Design the fork that carries a tilting camera barrel on a sewer robot. The datum is where tilt and roll axes cross. The barrel is 43 mm wide and sweeps a radius of 41.3 mm. It hangs on two trunnions, each with an 11 mm seal track and a flanged bearing 12 × 21 × 5. A 16 mm gearmotor, 56 long, with an 18-tooth pinion of module 0.5 turns a 48-tooth wheel on the left trunnion, just outside the fork; 48-tooth idlers may go between. At the rear, 69 mm behind the datum, the fork is held by a hollow spindle with a 16 mm pilot and four M3 holes on a 33 mm circle, which brings the wires and lets the head's gas, at 0.5 bar, through to the roll drive. Two M8 × 1 valves on the fork's top, 58 mm behind the datum and 11.7 mm to each side, fill the head and relieve it at 1 bar. The fork's right side also carries a circuit board on two M2 screws, 17 mm behind the tilt axis and 29 mm apart, and a slip ring's bracket on two more, 16.5 mm above the axis and 8 mm apart. As the head rolls, everything must stay within 49 mm of the roll axis. A knock can put 150 N sideways on an arm's tip. Sewage outside; 150 a year.

Bearings, seals, gears and motor all refer to one tilt axis, so the fork is a single milled 6061 block. The 11.3 mm hole through both arms only clears the trunnions. The bearings' seats and the seals' rooms open outward, so they are bored from both sides in one clamping, with the block turned by 180° between them.

It is 60 mm wide and 61 high. Its corners sweep 43 mm, which leaves room for side covers and valves. The gap is 44 mm wide and goes back to 43 mm, so the barrel clears it by 1.7 mm at the back and 0.5 mm at each side. The arms are 8 mm thick: 150 N at the tip, 66 mm out, gives 150 × 66 / (61 × 8² / 6) = 15 MPa at the root.

The motor lies across the solid base, 56 mm from the tilt axis, and two idlers on pins in the fork's left side bridge that distance. A 10 mm gallery across the base leads the wires to the right side, and a 3 mm hole takes the gas on to the left. Each side has an O-ring groove for a cover. A screw hole in the right arm, 16 mm below the axis, takes the tilt's stop.

CAD program (CadQuery, mm):

```python
"""Fork."""

import math
import cadquery as cq

F6801 = (12, 21, 5)
SEAT_FIT = 0.012  # the bearings' seats are so much under size
FORK_W, FORK_H, FORK_FRONT, FORK_BACK, FORK_R, GAP_W, GAP_BACK = 60, 61, -23, 69, 13, 44, 43
MODULE = 0.5
WHEEL_TEETH = 48
PINION_TEETH = 18
TRUNNION_D = 11
X_RING_AT = 23.2
X_RING_ROOM = 14.1
BRACKET_W = 16
BRACKET_FOOT = (12, 21)
STOP_R = 16
TRAIN_ANGLES = (15, -12, -64)  # wheel to idler, to idler, to pinion
SERVO_D = 16
SERVO_PCD = 13
SERVO_WALL = 3
TILT_MOTOR_X = FORK_W / 2 - SERVO_WALL
GALLERY = (54, 3)  # the wires' way across the fork's base
FITTING_X, FITTING_Y = 11.7, 58
HEAD_BOARD_Y = 29
SPINDLE_PCD = 33
SPINDLE_PILOT = 16
SPINDLE_RING = 21
GAS_VENT = (3, 10)
PITCH = {2: 0.4, 2.5: 0.45, 3: 0.5, 4: 0.7, 5: 0.8, 6: 1, 8: 1, 10: 1, 12: 1, 16: 1}
CLEAR = {2: 2.4, 2.5: 2.9, 3: 3.4, 4: 4.5, 5: 5.5}
GROOVE = {1: (1.6, 0.78), 1.5: (2.1, 1), 2: (2.7, 1.55)}
UP = (0, 0, 1)
ASTERN = (0, 1, 0)
PORT = (1, 0, 0)
STARBOARD = (-1, 0, 0)
SIDES = (1, -1)


def polar(r, angle):
    return r * math.cos(math.radians(angle)), r * math.sin(math.radians(angle))


def circle_of(count, d, start=0):
    return [polar(d / 2, start + 360 * k / count) for k in range(count)]


def pairs(points):
    return [(s * x, y) for x, y in points for s in SIDES]


def at_z(points, z):
    return [(x, y, z) for x, y in points]


def at_y(points, y):
    return [(x, y, z) for x, z in points]


def at_x(points, x):
    return [(x, y, z) for y, z in points]


def gear_train():
    """Centres (y, z) of the tilt wheel, the two idlers and the pinion, each in mesh with the one before."""
    train = [(0, 0)]
    for angle, teeth in zip(TRAIN_ANGLES, (WHEEL_TEETH, WHEEL_TEETH, PINION_TEETH)):
        y, z = train[-1]
        dy, dz = polar(MODULE * (WHEEL_TEETH + teeth) / 2, angle)
        train.append((y + dy, z + dz))
    return train


TRAIN = gear_train()
IDLERS, TILT_MOTOR = TRAIN[1:3], TRAIN[3]
SPINDLE_SCREWS = circle_of(4, SPINDLE_PCD, 45)
CHEEK_SCREWS = [(-19, 0), *((y, s * 27.3) for y in (-1, 32, 65.5) for s in SIDES)]
SERVO_SCREWS = [(0, s * SERVO_PCD / 2) for s in SIDES]
HEAD_BOARD_SCREWS = [(-12, 14.5), (-12, -14.5)]
BRACKET_SCREWS = pairs([(BRACKET_W / 4, sum(BRACKET_FOOT) / 2)])


def drill(part, points, out, d, depth):
    for p in points:
        part = part.cut(cq.Workplane(cq.Plane(p, normal=out)).circle(d / 2).extrude(-depth))
    return part


def tap(part, points, out, d, depth):
    """A blind thread, with the tapping drill's hole running on under it."""
    part = drill(part, points, out, d, depth)
    return drill(part, points, out, d - PITCH[d], depth + 1.5 * PITCH[d] + 0.1)


def lead_in(part, points, out, d, size):
    for p in points:
        cone = cq.Solid.makeCone(d / 2 + size, d / 2, size, cq.Vector(*p), cq.Vector(*out) * -1)
        part = part.cut(cq.Workplane(obj=cone))
    return part


def countersink(part, points, out, thread, depth):
    """A through hole for an ISO 10642 screw."""
    part = drill(part, points, out, CLEAR[thread], depth)
    return lead_in(part, points, out, CLEAR[thread], 1.12 * thread - CLEAR[thread] / 2)


def cheek_seal(grow=0.0):
    return cq.Sketch().rect(80.5 + 2 * grow, 2 * (24 + grow)).vertices().fillet(8 + grow)


side = FORK_W / 2
motor_screws = [(TILT_MOTOR[0] + y, TILT_MOTOR[1] + z) for y, z in SERVO_SCREWS]
groove_width, groove_depth = GROOVE[1]

part = (
    cq.Workplane("XY", origin=(0, (FORK_FRONT + FORK_BACK) / 2, 0))
    .box(FORK_W, FORK_BACK - FORK_FRONT, FORK_H)
    .edges("|X and <Y")
    .fillet(FORK_R)
)
part = part.cut(
    cq.Workplane("XY", origin=(0, (FORK_FRONT + GAP_BACK) / 2, 0)).box(GAP_W, GAP_BACK - FORK_FRONT, FORK_H)
)
part = drill(part, [(side, 0, 0)], PORT, TRUNNION_D + 0.3, FORK_W)
for s, out in ((1, PORT), (-1, STARBOARD)):
    part = drill(part, [(s * side, 0, 0)], out, X_RING_ROOM, side - X_RING_AT)
    part = drill(part, [(s * side, 0, 0)], out, F6801[1] - SEAT_FIT, 4)  # seat of an F6801
    part = lead_in(part, [(s * side, 0, 0)], out, F6801[1] - SEAT_FIT, 0.3)
    cheek = cq.Workplane("YZ", origin=(s * side, 24.75, 0))
    island = cheek.placeSketch(cheek_seal(-groove_width / 2)).extrude(-s * groove_depth)
    part = part.cut(cheek.placeSketch(cheek_seal(groove_width / 2)).extrude(-s * groove_depth).cut(island))
    part = tap(part, at_x(CHEEK_SCREWS, s * side), out, 2, 5)
part = drill(part, [(-side, *TILT_MOTOR)], STARBOARD, SERVO_D + 0.5, side + TILT_MOTOR_X)
part = drill(part, [(side, *TILT_MOTOR)], PORT, 7.1, SERVO_WALL)
part = countersink(part, at_x(motor_screws, side), PORT, 2, SERVO_WALL)
part = drill(part, [(-side, 0, -STOP_R)], STARBOARD, 4, side - GAP_W / 2)
part = drill(part, at_x(IDLERS, side), PORT, 5, 5.5)
part = drill(part, [(-side, *GALLERY)], STARBOARD, 10, side + 16)
part = drill(part, [(side, *GALLERY)], PORT, GAS_VENT[0], side)  # the gas goes on under the left cover and through the gear trunnion into the barrel
part = tap(part, [(-side, HEAD_BOARD_Y + y, z) for y, z in HEAD_BOARD_SCREWS], STARBOARD, 2, 5)
part = tap(part, at_x(BRACKET_SCREWS, -side), STARBOARD, 2, 5)
part = drill(part, [(0, FORK_BACK, 0)], ASTERN, SPINDLE_PILOT, 2.5)
part = drill(part, [(0, FORK_BACK, 0)], ASTERN, 7, FORK_BACK - GALLERY[0])
part = part.cut(
    cq.Workplane("XZ", origin=(0, FORK_BACK, 0))
    .circle((SPINDLE_RING + groove_width) / 2)
    .circle((SPINDLE_RING - groove_width) / 2)
    .extrude(groove_depth)
)
part = tap(part, at_y(SPINDLE_SCREWS, FORK_BACK), ASTERN, 3, 4.8)
part = tap(part, at_z(pairs([(FITTING_X, FITTING_Y)]), FORK_H / 2), UP, 8, 7)
part = drill(part, at_z(pairs([(FITTING_X, FITTING_Y - 1.8)]), FORK_H / 2), UP, 3, FORK_H / 2 - GALLERY[1])

result = part
```
